A drone's tubular arm plugs onto a fixed spigot; this piece lines the arm's root. Datum: arm axis at the mouth; y into the arm, x outboard, z up.

- Spigot: 19.94 diameter, 41 long.
- Key on its underside: 5 wide, centred at x = −0.5, from y = 0.5 to 18.5, standing to 11.35 from the axis.
- Catch: a 6 mm button on the +x side at y = 9.
- Arm tube: bore 22.01, notched underneath 19 wide and 28 deep. An M3 screw from below at y = 44.9 locates it.
- Plug holder: 14.3 diameter, ending at y = 48.4, with a 16.4 flange that stops at y = 41.4; the same screw keeps it in.

The joint takes 11.25 N m of twist and 17 N m of bending. All play must be taken up by hand, without tools, and must not come back with vibration. 240 a year.

Between spigot and arm there is room for a wall of only 0.95 mm, and the sleeve must also flex to clamp. That calls for 7075-T6, milled.

At the mouth everything thick goes underneath, in the arm's notch: a keel 21 mm long. It gives the key its walls and carries the clamp. The twist presses on the key with about 1.1 kN, or 60 MPa on its flank. The keyway runs 2 mm deeper than the key, so that its corner radii lie clear.

A 1.2 mm slit beside the keyway lets an M4 thumb screw draw the keel shut. The screw has about 7 mm of thread, and a 0.8 mm recess takes an O-ring under its collar against shaking loose. The slit ends in a 5 mm round hole. I estimate 390 MPa there if the key takes all the twist, against a yield of 500; a test must confirm it.

Beyond 41.4 mm the bore steps down to 14.54 mm, which seats the plug holder's flange. A 6.4 mm side hole catches the button.

CAD program (CadQuery, mm):

```python
"""Arm sleeve CCW."""

import cadquery as cq

M4_CLEAR = 4.5
TEE_HALF = 29
LEAD_IN = 0.5
SPIGOT_BORE = 14.54
JOINT_D = 20
JOINT_L = 41
SPIGOT_HALF = TEE_HALF + JOINT_L
KEY = (5, 3, 18)
KEY_X = -0.5
KEYWAY_PLAY, KEYWAY_L, KEYWAY_Z, KEYWAY_R = 0.05, 19, -13.4, 2
KEEL_X, KEEL_ROOT, KEEL_L, KEEL_FILLET, KEEL_CORNER = (-2, 8.5), (-7.5, -6), 21, 3.5, 1.5
CLAMP_Y, CLAMP_Z, LUG_R = 10, -16.5, 4.5
SLIT_X, SLIT_W, SAW_D, SAW_Y, SAW_Z = 4, 1.2, 40, 15, -26.5
SLIT_STOP_D, SLIT_STOP_Y, SLIT_STOP_ANGLE = 5, 25, 26  # the slit ends in a round hole: 390 MPa there if the key takes all of the twist
LATCH_Y = TEE_HALF + 9
LATCH_HOLE = 6.4
CLAMP_RING_SEAT = (LATCH_HOLE, 0.8)
PLUG_NOSE_L = 6
PLUG_GAP = 0.4
HOLDER_SEAT = 6
HOLDER_SCREW_Y = 9.5
SOCKET_FACE = SPIGOT_HALF - PLUG_NOSE_L
PLUG_FACE = SOCKET_FACE + PLUG_GAP
ARM_D = 23.812
SLEEVE_L, SLEEVE_D, SLEEVE_DEPTH = 50.5, 21.9, PLUG_FACE + HOLDER_SEAT - TEE_HALF

SLEEVE_SCREW_Y, SLEEVE_LATCH_Y, KEEL_Z = PLUG_FACE + HOLDER_SCREW_Y - TEE_HALF, LATCH_Y - TEE_HALF, CLAMP_Z - LUG_R


def make_arm_sleeve_ccw():
    """Bonded in the arm's root and clocked there by a screw. Its axis is y, from the mouth inward; +x is outboard."""
    keel = (
        cq.Workplane("XZ")
        .polyline([KEEL_ROOT, (KEEL_X[0], KEEL_Z), (KEEL_X[1], KEEL_Z), (KEEL_X[1], KEEL_ROOT[1])])
        .close()
        .extrude(-KEEL_L)
    )
    part = cq.Workplane("XZ").circle(SLEEVE_D / 2).extrude(-KEEL_L).union(keel)
    part = part.edges("|Y").filter(lambda e: CLAMP_Z < e.Center().z < -1).fillet(KEEL_FILLET)
    part = part.edges("|Y and <Z").fillet(KEEL_CORNER)
    part = part.union(cq.Workplane("XZ").circle(SLEEVE_D / 2).extrude(-SLEEVE_L))
    part = part.faces(">Y").edges().chamfer(LEAD_IN)

    bore = (
        cq.Workplane("XY")
        .polyline([(0, 0), (JOINT_D / 2 + LEAD_IN, 0), (JOINT_D / 2, LEAD_IN), (JOINT_D / 2, SLEEVE_DEPTH),
                   (SPIGOT_BORE / 2, SLEEVE_DEPTH), (SPIGOT_BORE / 2, SLEEVE_L), (0, SLEEVE_L)])
        .close()
        .revolve(360, (0, 0), (0, 1))
    )
    keyway = (
        cq.Workplane("XZ")
        .center(KEY_X, KEYWAY_Z + JOINT_D / 4)
        .rect(KEY[0] + KEYWAY_PLAY, JOINT_D / 2)
        .extrude(-KEYWAY_L)
        .edges("|Y")
        .fillet(KEYWAY_R)
    )
    slit = (
        cq.Workplane("YZ", origin=(SLIT_X, 0, SAW_Z))
        .slot2D(2 * SAW_Y + SAW_D, SAW_D)
        .extrude(SLIT_W)
    )
    slit_stop = (
        cq.Workplane("XY")
        .circle(SLIT_STOP_D / 2)
        .extrude(-ARM_D)
        .rotate((0, 0, 0), (0, 1, 0), -SLIT_STOP_ANGLE)
        .translate((0, SLIT_STOP_Y, 0))
    )
    part = part.cut(bore).cut(keyway).cut(slit).cut(slit_stop)

    clamp = cq.Plane(origin=(KEEL_X[1], CLAMP_Y, CLAMP_Z), xDir=(0, 1, 0), normal=(1, 0, 0))
    part = (
        part.cut(cq.Workplane(clamp).circle(2).extrude(-ARM_D))
        .cut(cq.Workplane(clamp).circle(CLAMP_RING_SEAT[0] / 2).extrude(-CLAMP_RING_SEAT[1]))
        .cut(cq.Workplane(clamp).circle(M4_CLEAR / 2).extrude(-(KEEL_X[1] - SLIT_X - SLIT_W)))
    )

    latch_hole = cq.Workplane("YZ", origin=(0, SLEEVE_LATCH_Y, 0)).circle(LATCH_HOLE / 2).extrude(ARM_D)
    screw_hole = cq.Workplane("XY", origin=(0, SLEEVE_SCREW_Y, 0)).circle(1.5).extrude(-ARM_D)
    return part.cut(latch_hole).cut(screw_hole)


result = make_arm_sleeve_ccw()
```
